The right tail panel of a small aircraft needs an inner frame, 200 a year, that holds two 0.8 mm formed skins in shape and passes 13 N, acting 165 mm out, into a carbon tube. Distances run outward from the apex of the V-tail: the skins start at 27 mm and end at 365, the section is symmetric, 8.9% thick and 120 mm long at the root, and inboard of the skins the panel must close against a round body that tapers from 31 to 27 mm radius. The body's axis runs 11 mm below the apex, from which the panel rises at 32.5°. The hinge line starts 83 mm behind the leading edge and sweeps back 11°. Ahead of it and parallel lie the 6 mm tube at 42 mm, from 23 to 206 mm out, and a 4 mm locating pin at 66 mm, which ends 45 mm out; the flap hangs on a 0.5 mm cloth strip, from 41 to 309 mm, that is glued 5 mm deep. Its 6.8 mm boss turns about the hinge line from 23 to 37 mm out, and needs 0.5 mm of room.

Tube and pin bring the load in at the root, so the frame is full-section there out to 42 mm, apart from two pockets that save weight. Its inner end takes the body's curve and fairs the skins into it.

Further out the skins only need holding to shape. Ribs 1.5 mm thick at 110, 200 and 280 mm, and one at the end, leave no bay longer than 90 mm. A solid strip, ending 4.5 mm behind the leading edge, backs the skins' seam.

Along the hinge runs a spar, 5.75 mm deep. The cloth goes into a 0.8 mm slit in it, whose flared mouth helps the strip in. The spar's rear face stands 0.6 mm ahead of the hinge line, level with the skins, which makes the slit 5 mm deep. With the face 1 mm ahead, the slit would be only 4.6 mm deep, 0.4 short, and would lose most of its flare.

The outline changes all along the span and 200 a year would not repay a mould, so I sinter it in PA12. The root's bores are then drilled, 6.1 mm for the tube and 4.1 for the pin, to set the panel true. They are sintered 0.6 mm smaller, 5.5 and 3.5 mm, because at their finished sizes they would leave the drill nothing to cut. Beyond the root the tube has 0.15 mm of room all round.

The model, in build123d:

```python
"""Right tail frame.

x runs aft from the aircraft's nose, y outward from the V's apex, z square to the panel; the root's leading edge is near x = 616.
"""

import math
from functools import cache
from build123d import *

NOSE_R = 42.5
POD_ROWS = [(100, 44), (170, 45), (250, 45.5), (330, 45), (400, 44), (450, 42), (500, 38.5), (550, 34.5), (600, 31.5), (670, 28), (737, 25.5)]  # x, radius
BOND = 0.2
PLAY = 0.15  # each side of a printed or laser-cut fit
SKIN, EDGE = 0.8, 0.4
HINGE_GAP, HINGE_GRIP, HINGE_T, HINGE_LEAD = 1.2, 5, 0.5, 0.3  # aramid strip; the mouth of its slit flares
RUDDER_SPAR = 5.8
TAIL = dict(half=365, le=(611, 0.19, 82, 2.2), te=(732, 0.17, -19, 5), thick=0.085, camber=0, land={1: 1.5})
TAIL_Z, TAIL_UP = 11, 32.5  # the V's apex above the axis; each panel above the level
TAIL_ROOT, TAIL_TONGUE = 27, 42  # the skins begin; the root rib ends
TAIL_HINGE_X = 694
TAIL_SWEEP = 11
TAIL_STRIP = (42, 315)  # along the hinge
TAIL_SPAR_END, TAIL_RIBS, TAIL_RIB_T, TAIL_NOSE = 350, (110, 200, 280), 1.5, 4.5  # ribs, and the strip inside the leading edge
TAIL_POCKETS = [((639, 648), 2.4), ((664.5, 684), 2)]  # in the root rib: from and to, half the height
SLOT_U, SLOT_V, SLOT_W = -7.6, (31, 80), 2.4  # the slot beside the hinge
TAIL_ROD_U, TAIL_ROD, TAIL_ROD_V = -42, (6, 4.05), (15.5, 202)  # carbon tube
TAIL_PIN = (4, 40)
TAIL_PIN_U = -66
SOCKET_PLAY = 0.05
ROOT_STOCK = 0.6  # the root's bores are sintered this much under their finished size, and drilled to set the panel true
BOSS_D = 6.8
BOSS_V = (23, 38)
TAIL_AT = Pos(0, 0, TAIL_Z) * Rot(TAIL_UP, 0, 0)
TAIL_HINGE = Pos(TAIL_HINGE_X, 0, 0) * Rot(0, 0, -TAIL_SWEEP)
ALONG_V = Rot(-90, 0, 0)  # lays z along the span


def rod(place, d, start, end):
    return Solid.make_cylinder(d / 2, end - start, Plane(place).offset(start))


def slab(x, y, z, place=Location()):
    return Solid.make_box(x[1] - x[0], y[1] - y[0], z[1] - z[0], Plane((x[0], y[0], z[0]))).moved(place)


def prism(face, low=-60, high=60):
    return Solid.extrude(face.moved(Pos(0, 0, low)), (0, 0, high - low))


@cache
def pod_line(inset=0):
    rows = [Vector(x, r - inset) for x, r in [(NOSE_R, NOSE_R), *POD_ROWS]]
    return Edge.make_spline(rows, [Vector(1, 0.02), rows[-1] - rows[-2]])


@cache
def pod_face(inset=0, over=0):
    line, r = pod_line(inset), NOSE_R - inset
    with BuildSketch() as sketch:
        with BuildLine():
            RadiusArc((inset, 0), line @ 0, r)
            add(line)
            end = line @ 1 + (line % 1) * over
            Polyline(*([line @ 1] if over else []), end, (end.X, 0), (inset, 0))
        make_face()
    return sketch.face()


@cache
def pod_body(inset=0, over=0):
    return Solid.revolve(pod_face(inset, over).rotate(Axis.X, -90), 360, Axis.X)


STEPS = [1 - math.cos(math.pi * k / 24) for k in range(12)] + [1]


def chord(foil, y):
    return [root + sweep * y + fall * (1 - math.sqrt(1 - (y / (foil["half"] + 1)) ** full)) for root, sweep, fall, full in (foil["le"], foil["te"])]


def height(foil, y, x, side, proud=0):
    """A NACA four-digit section above (side 1) or below (side -1) its chord."""
    le, te = chord(foil, y)
    u = min(max((x - le) / (te + proud - le), 0), 1)
    half = 5 * foil["thick"] * (0.2969 * math.sqrt(u) - 0.126 * u - 0.3516 * u**2 + 0.2843 * u**3 - 0.1036 * u**4)
    arch = foil["camber"] * (1 - ((u - 0.4) / (0.4 if u < 0.4 else 0.6)) ** 2)
    return (te - le) * (half + side * arch) + EDGE * math.sqrt(u)


def curve(points, y):
    return Edge.make_spline([Vector(x, y, z) for x, z in points], parameters=list(range(len(points))))


def contour(foil, y, side, inset=0):
    """One side of the section at y; with inset, the line that far under it, from chord to chord."""
    le, te = chord(foil, y)
    if not inset:
        return curve([(x, side * height(foil, y, x, side)) for x in (le + (te - le) * u for u in STEPS)], y)
    nose = le + inset * math.hypot(1, min(le - chord(foil, y - 1)[0], 2))
    land = next(x for x in (te - k / 20 for k in range(10, 1000)) if height(foil, y, x, side) > inset)
    rise = [height(foil, y, le + (land - le) * u, side) for u in STEPS[:-1]] + [0]
    return curve([(nose + (land - nose) * u, side * max(h - inset, (max(rise) - inset) * math.sqrt(u) * (1 - u) * 1.5)) for u, h in zip(STEPS, rise)], y)


def section(foil, y, inset=0, end=None):
    """The whole section at y, cut square at x = end."""
    sides = [contour(foil, y, side, inset) for side in (1, -1)]
    if end:
        sides = [e.trim(0, e.param_at_point(e.intersect(Plane.YZ.offset(end))[0])) for e in sides]
    return Wire([*sides, Edge.make_line(sides[0] @ 1, sides[1] @ 1)])


def stations(foil, y0, y1, count=20):
    a, b = (math.asin(y / (foil["half"] + 1)) for y in (y0, y1))
    return [(foil["half"] + 1) * math.sin(a + (b - a) * k / count) for k in range(count + 1)]


def spread(a, b, count):
    return [a + (b - a) * k / count for k in range(count + 1)]


def rudder_x(y, u=0):
    return TAIL_HINGE_X + y * math.tan(math.radians(TAIL_SWEEP)) + u / math.cos(math.radians(TAIL_SWEEP))


def hinge_slit(place, v):
    reach, z, nose = HINGE_GAP / 2 + HINGE_GRIP, HINGE_T / 2 + PLAY, HINGE_GAP / 2
    half = [(nose - HINGE_LEAD, z + 1.5 * HINGE_LEAD), (nose + 2 * HINGE_LEAD, z), (reach, z)]
    half += [(a, -b) for a, b in reversed(half)]
    return Solid.extrude(Face(Wire.make_polygon([(k * a, v[0], k * b) for k in (1, -1) for a, b in half])), (0, v[1] - v[0], 0)).moved(place)


def tail_trim():
    """What is routed off a tail skin: all behind the hinge, the boss's notch and the slot."""
    u, notch = -HINGE_GAP / 2, -BOSS_D / 2 - 0.5
    with BuildSketch() as trim:
        Polygon((notch, 0), (90, 0), (90, 420), (u, 420), (u, BOSS_V[1] + 1), (notch, BOSS_V[1] + 1), align=None)
        fillet(trim.vertices().sort_by_distance((notch, BOSS_V[1] + 1, 0))[0], 1.2)
        with Locations((SLOT_U, sum(SLOT_V) / 2)):
            SlotOverall(SLOT_V[1] - SLOT_V[0], SLOT_W, rotation=90)
    return [f.moved(TAIL_HINGE) for f in trim.faces()]


def tail_stretch(ys, inset=0):
    return Solid.make_loft([section(TAIL, y, inset, rudder_x(y, 2)) for y in ys])  # past the hinge line; the trim cuts it level with the skins


ROOT_HOLES = [(TAIL_HINGE * Pos(u, 0, 0) * ALONG_V, d + 2 * SOCKET_PLAY - ROOT_STOCK) for u, d in ((TAIL_ROD_U, TAIL_ROD[0]), (TAIL_PIN_U, TAIL_PIN[0]))]  # line, bore as sintered


@cache
def make_right_tail_frame():
    spar_face = lambda y: rudder_x(y, -HINGE_GAP / 2 - RUDDER_SPAR + 0.05)
    bays = zip([TAIL_TONGUE, *(y + TAIL_RIB_T for y in TAIL_RIBS)], [*TAIL_RIBS, TAIL_SPAR_END - TAIL_RIB_T])
    with BuildPart() as frame:
        add(tail_stretch([10, TAIL_ROOT - BOND]))  # root fairing
        add(pod_body(-BOND).moved(TAIL_AT.inverse()), mode=Mode.SUBTRACT)
        add(tail_stretch(stations(TAIL, TAIL_ROOT - 1, TAIL_SPAR_END, 14), SKIN + BOND))
        with BuildSketch():
            for y0, y1 in bays:
                with BuildLine():
                    nose = Spline(*[(chord(TAIL, y)[0] + TAIL_NOSE, y) for y in spread(y0, y1, 5)])
                    Polyline(nose @ 1, (spar_face(y1), y1), (spar_face(y0), y0), nose @ 0)
                make_face()
        extrude(amount=20, both=True, mode=Mode.SUBTRACT)
        add(prism(max(tail_trim(), key=lambda f: f.area)), mode=Mode.SUBTRACT)
        add(hinge_slit(TAIL_HINGE, (TAIL_STRIP[0] - 1, TAIL_STRIP[1] + 1)), mode=Mode.SUBTRACT)
        add([rod(line, bore, 0, TAIL_TONGUE) for line, bore in ROOT_HOLES], mode=Mode.SUBTRACT)
        add(rod(ROOT_HOLES[0][0], TAIL_ROD[0] + 2 * PLAY, TAIL_TONGUE, TAIL_ROD_V[1] + 5), mode=Mode.SUBTRACT)
        add([slab(x, (0, TAIL_TONGUE + 1), (-z, z)) for x, z in TAIL_POCKETS], mode=Mode.SUBTRACT)
    return frame.part


result = make_right_tail_frame()
```
